Housing of a bait release under a drone's belly. A pin holds a cord loop, and a servo draws it back. Zero is the underside, at the middle of the cord's slot; y runs to the rear.

- Cord: up to 3 mm thick, entering from below, 20 N.
- Pin: 5 mm, along y at x = 2, height 7.2. Shut, its tip is at y = -4.9; it travels 8 mm. Its O-ring, 6 mm across when free, sits at y = 4.5 and needs a 5.2 mm bore. The pin enters its bore from the rear, inside the housing. Its 9 mm head moves between y = 15.4 and 29.6.
- Servo and crank hang from the lid: x -8 to 6, y 11 to 44, down to height 9.
- Lid: at height 47.5, 60.7 mm long from y = -7.5. It is solvent-cemented to the case, which seals the joint and carries the bait. Its screw heads leave 24 mm between them.
- Cable gland: M6, 8 mm nut, at the rear.
- IP67; 3,000 a year.

The bait should hang on the housing and not on the servo, so the pin is held on both sides of the slot, with 10 N on each. The slot is 5 mm wide at its roof and 13 mm high, which leaves 3.3 mm above the pin for the cord.

Behind it, a 5.2 mm guide runs to y = 13.5, so the O-ring stays in its bore over the full travel. A cone then opens to 6.2 mm, wide enough for the free ring to enter without being cut.

The gland's hole lies on the same axis. One slide at the rear forms it together with the cone. The pin's head is wider than that hole, so the pin comes in through the open top and slides forward. A second slide at the front forms the guide. A pad on the floor stops the gland's nut from turning.

The case is moulded in ABS, 23 mm wide to pass between the lid's screws, with 2 mm walls and 0.7 degrees of draft toward its open top. With a plain front and underside, two places would be too thick, and would sink: 4.4 mm ahead of the slot, and 4.6 mm under the guide, where the O-ring seals. So the front face is set back by 2 mm up to height 13. That leaves a wall of 2.4 mm at the pin, and the shut pin's tip ends 0.1 mm inside it. A pocket in the underside, 5.2 mm wide and 2.6 mm deep, from y = 4.7 to 13, leaves 2 mm under the guide's bore. The guide's rear face has the same 0.7 degrees of draft, and leans away from the pin's head.

The model, in CadQuery:

```python
"""Release case."""

import math
import cadquery as cq

DRAFT = 0.7
CORNER_R = 1  # inside corners between moulded walls
RELEASE, RELEASE_Y, CASE_W, CASE_WALL, LID_T = (36.2, 60.7, 50), -7.5, 23, 2, 2.5
LINE_SLOT, LINE_SLOT_H, SLOT_DRAFT, GUIDE_END, GUIDE_D, PIN_X, PIN_Z = 5, 13, 0.8, 15, 5.2, 2, 7.2
GUIDE_LEAD_IN = 1.5  # a cone of 18 degrees a side, wider at its mouth than the pin's O-ring
GLAND_HOLE = 6.2
GLAND_FLATS = 8
NUT_PAD = (7, 6)
FRONT_WALL = 2.6  # ahead of the slot, at its roof; 2.4 at the pin, whose tip ends inside it

SLOPE = math.tan(math.radians(DRAFT))


def stack(*levels):
    """A body through (outline, height) levels, straight from each to the next."""
    outlines = [outline.moved(cq.Location((0, 0, z))) for outline, z in levels]
    return cq.Workplane("XY").placeSketch(*outlines).loft(ruled=True)


def panel(size, radius, at=(0, 0), grow=0):
    shape = cq.Sketch().rect(size[0] + 2 * grow, size[1] + 2 * grow).vertices().fillet(radius + grow)
    return shape.moved(cq.Location((at[0], at[1], 0)))


CASE_H = RELEASE[2] - LID_T


def case_plan(z, inset=0):
    return panel((CASE_W, RELEASE[1]), 4, (0, RELEASE_Y + RELEASE[1] / 2), -inset - (CASE_H - z) * SLOPE)


def slot_block(grow, ahead=0):
    """The line's slot; with grow and ahead, the walls round it."""
    wide = LINE_SLOT + 2 * grow + ahead
    high = LINE_SLOT_H + grow + 1
    section = cq.Sketch().trapezoid(wide + 0.4, high, 90 - SLOT_DRAFT).vertices(">Y").fillet(CORNER_R + grow)
    return (
        cq.Workplane("YZ", origin=(-CASE_W, 0, 0))
        .placeSketch(section.moved(cq.Location((-ahead / 2, high / 2 - 1, 0))))
        .extrude(2 * CASE_W)
    )


def guide_pocket():
    """A hollow in the underside, which leaves one wall under the guide's bore."""
    front, rear, top = LINE_SLOT / 2 + 0.2 + CASE_WALL, GUIDE_END - CASE_WALL, PIN_Z - GUIDE_D / 2 - CASE_WALL
    return stack(*[(panel((GUIDE_D, rear - front), CORNER_R, (PIN_X, (front + rear) / 2), (top - z) * SLOPE), z) for z in (-1, top)])


def pin_guide():
    """The guide's outside; its rear face leans forward with the draft."""
    r = GUIDE_D / 2 + CASE_WALL
    low, high = -1, 20
    side = (
        cq.Workplane("YZ", origin=(-CASE_W, 0, 0))
        .polyline([
            (-1, low),
            (GUIDE_END - (low - CASE_WALL) * SLOPE, low),
            (GUIDE_END - (high - CASE_WALL) * SLOPE, high),
            (-1, high),
        ])
        .close()
        .extrude(2 * CASE_W)
    )
    return (
        cq.Workplane("XZ")
        .moveTo(PIN_X - r - 0.2, 0)
        .lineTo(PIN_X + r + 0.2, 0)
        .lineTo(PIN_X + r, PIN_Z)
        .threePointArc((PIN_X, PIN_Z + r), (PIN_X - r, PIN_Z))
        .close()
        .extrude(-GUIDE_END - 1)
        .intersect(side)
    )


def case_body():
    front = slot_block(0).translate((0, -LINE_SLOT - FRONT_WALL, 0))  # sets the front face back
    return (
        stack((case_plan(0), 0), (case_plan(CASE_H), CASE_H))
        .faces("<Z").edges().fillet(CORNER_R + CASE_WALL)
        .cut(slot_block(0))
        .cut(front)
        .cut(guide_pocket())
    )


def case_room():
    nut_pad = (
        cq.Workplane("XY", origin=(PIN_X, RELEASE_Y + RELEASE[1] - NUT_PAD[1] / 2, 0))
        .box(*NUT_PAD, PIN_Z - GLAND_FLATS / 2 - 0.1, centered=(True, True, False))
    )
    return (
        stack((case_plan(CASE_WALL, CASE_WALL), CASE_WALL), (case_plan(CASE_H, CASE_WALL), CASE_H))
        .cut(slot_block(CASE_WALL, LINE_SLOT))
        .edges().filter(lambda e: e.Center().z < LINE_SLOT_H + CASE_WALL + 0.1)
        .fillet(CORNER_R)
        .cut(pin_guide())
        .cut(nut_pad)
    )


def case_holes():
    """The pin's guide from the front; from the rear, the gland's hole and the guide's lead-in."""
    throat = GUIDE_END - GUIDE_LEAD_IN
    return (
        cq.Workplane("XY", origin=(PIN_X, 0, PIN_Z))
        .polyline([
            (0, -25),
            (GUIDE_D / 2, -25),
            (GUIDE_D / 2, throat),
            (GLAND_HOLE / 2, GUIDE_END),
            (GLAND_HOLE / 2, 80),
            (0, 80),
        ])
        .close()
        .revolve(360, (0, 0, 0), (0, 1, 0))
    )


result = case_body().cut(case_room()).cut(case_holes())
```
